- Clamps a swivel mount under a microphone, by hand, and lets the user turn the mount to any heading.
- Datum: the mount's underside, z = 0, which is flat out to 18.3 mm radius.
- The mount has a 26.4 mm bore through a floor 5 mm thick. Above the floor is a recess 36 mm across. The microphone's underside closes it at z = 9.
- The microphone's M22 × 1 boss comes down through the middle to z = -5.5. An XLR plug goes into it from below, and fingers must reach its latch.
- The nut must stay on the mount when the microphone is taken off, yet turn freely in it.
- Sweaty hands, no tools.
- 4,000 a year.

Grip and thread want different diameters, so the nut has a wide flange below and a slim spigot above. It is die-cast in zinc with its ribs, which saves a knurling step; spigot, groove and thread are then turned in one chucking. Nickel plating takes the handling.

The flange is 36.2 mm across and 8.5 mm high, with 72 drafted ribs 0.5 mm deep. It bears on the mount out to about 17 mm radius.

The spigot is 26 mm across, with 0.4 mm of play in the mount. At 8.3 mm long it stops 0.7 mm short of the microphone, so the flange does the clamping. A groove 5.4 mm up takes a standard 26 × 1.2 circlip just above the mount's floor and keeps the nut captive.

The thread runs for 11.8 mm through flange and spigot. Below it, a 30 mm recess, 5 mm deep, leaves room round the plug.

CAD program (CadQuery, mm):

```python
"""Knurled nut. Here z = 0 is the nut's own underside; the mount's underside lies at z = NUT_H."""

from math import cos, radians, sin, tan
import cadquery as cq

FIT = 0.1
EDGE, DRAFT, CAST_ROUND = 0.3, 1, 0.4
BOSS_D = 22
NUT_D, NUT_H, NUT_RIBS, NUT_BEVEL, RIB_H = 36.2, 8.5, 72, 0.7, 0.5
SPIGOT_D, SPIGOT_H, NUT_RECESS_D, NUT_RECESS_H = 26, 8.3, 30, 5
CLIP_GROOVE_D = 24.9
CLIP_GROOVE_W = 1.3
CLIP_Z = 13.9


def ribbed(d, ribs, z0, z1, bevel):
    """A grip with straight ribs, drafted from z0 toward z1 and bevelled at both ends."""
    star = [(d / 2 - RIB_H * (k % 2), radians(180 * k / ribs)) for k in range(2 * ribs)]
    sections = []
    for z in (z0, z1):
        scale = 1 - 2 * abs(z - z0) * tan(radians(DRAFT)) / d
        points = [cq.Vector(scale * r * cos(a), scale * r * sin(a), z) for r, a in star]
        sections.append(cq.Wire.makePolygon(points, close=True))
    grip = cq.Workplane(obj=cq.Solid.makeLoft(sections, True))
    blank = (
        cq.Workplane("XY", origin=(0, 0, min(z0, z1)))
        .circle(d / 2 + FIT)
        .extrude(abs(z1 - z0))
        .edges("%CIRCLE")
        .chamfer(bevel + FIT)
    )
    return grip.intersect(blank)


spigot = (
    cq.Workplane("XY", origin=(0, 0, NUT_H))
    .circle(SPIGOT_D / 2)
    .extrude(SPIGOT_H)
    .faces(">Z")
    .edges()
    .chamfer(EDGE)
)

clip_groove = (
    cq.Workplane("XY", origin=(0, 0, CLIP_Z))
    .circle(NUT_D / 2)
    .circle(CLIP_GROOVE_D / 2)
    .extrude(CLIP_GROOVE_W)
)

recess_top = NUT_RECESS_D / 2 - NUT_RECESS_H * tan(radians(3))
recess = (
    cq.Workplane(obj=cq.Solid.makeCone(NUT_RECESS_D / 2, recess_top, NUT_RECESS_H))
    .faces(">Z")
    .edges()
    .fillet(CAST_ROUND)
)

bore = cq.Workplane("XY").circle(BOSS_D / 2).extrude(NUT_H + SPIGOT_H)  # M22 x 1

result = (
    ribbed(NUT_D, NUT_RIBS, NUT_H, 0, NUT_BEVEL)
    .union(spigot)
    .cut(clip_groove)
    .cut(recess)
    .cut(bore)
)
```
